This is the backbone of the 770 mm rubber squeegee behind a scrubbing robot. Datum: floor level, z = 0, and the robot's centre, x = 0.

- Behind it, a stack of blades hangs on twelve M5 screws at z = 55, x = ±65 to ±340 in steps of 55. The screws must stay put when the blades come off.
- Ahead of it is a steel yoke, 484 × 25 mm, z = 80 to 105, with M6 knob threads at x = ±230, z = 92.5. The knobs are turned from behind.
- The arms above the yoke reach back over the carrier at z = 105 and can take its upward thrust.
- With the knobs slack, the carrier must drop away downwards.
- Two wheel brackets of 4 mm steel are welded to its back at x = ±92, z = 72 to 96.
- If one end hits an obstacle, 290 N push it rearwards at x = 375.
- Wet, detergent. 20 a year.

An obstacle at one end sets the thickness. From the knob to the end the lever is 145 mm, so 290 N give 42 N m. At x = 230 the knob's slot and a screw hole leave 37.5 mm of the 60 mm height. With 6 mm plate that section is 225 mm³ and sees 187 MPa. In 4 mm plate it would be 100 mm³ and 420 MPa, beyond S355.

The plate is 750 mm long and spans z = 45 to 105. Its top edge bears under the arms, which set the height. Two 6.6 mm slots, open at the top and 17.5 mm deep, let it drop off the knobs' studs; they end 2 mm below the studs, so these carry no thrust.

The twelve holes are tapped M5 through the full 6 mm, and the screws are locked in them as studs. The outline is laser-cut, with a 0.3 mm edge break because the bar is handled.

CAD program (CadQuery, mm):

```python
"""Squeegee carrier. The blade screws are locked in its threads, as studs; its top edge bears under the arms.
It is drawn lying flat: y is the height above the floor, and the front face lies at z = 0."""

import cadquery as cq

SIDES = (-1, 1)
CLEAR = {3: 3.4, 4: 4.5, 5: 5.5, 6: 6.6, 8: 9}  # clearance holes by thread
EDGE_BREAK = 0.3
CARRIER_L = 750
CARRIER_T = 6
CARRIER_Z = (45, 105)
BLADE_BOLT_Z = 55
BLADE_BOLT_X = [65 + 55 * k for k in range(6)]
BLADE_BOLTS = [s * x for s in SIDES for x in BLADE_BOLT_X]
YOKE_H = 25
KNOB_X = 230


def squeegee_strip(length, z0, z1, t, slots=(), hole=CLEAR[5], edge_break=0):
    """One layer of the squeegee's stack, drawn as seen from the front; slots: x, the height of an edge, depth and width."""
    plate = (
        cq.Workplane("XY")
        .center(0, (z0 + z1) / 2)
        .rect(length, z1 - z0)
        .extrude(-t)
        .edges("|Z")
        .fillet(2)
    )
    for x, z, depth, width in slots:
        plate = plate.cut(cq.Workplane("XY").center(x, z).slot2D(2 * depth, width, 90).extrude(-t))
    if edge_break:
        plate = plate.faces("|Z").edges().chamfer(edge_break)
    # the bolt holes keep sharp edges
    bolts = cq.Workplane("XY").pushPoints([(x, BLADE_BOLT_Z) for x in BLADE_BOLTS]).circle(hole / 2).extrude(-t)
    return plate.cut(bolts)


edge_break = EDGE_BREAK

result = squeegee_strip(CARRIER_L, *CARRIER_Z, CARRIER_T, [(s * KNOB_X, CARRIER_Z[1], YOKE_H / 2 + 5, CLEAR[6]) for s in SIDES], hole=5, edge_break=edge_break)
```
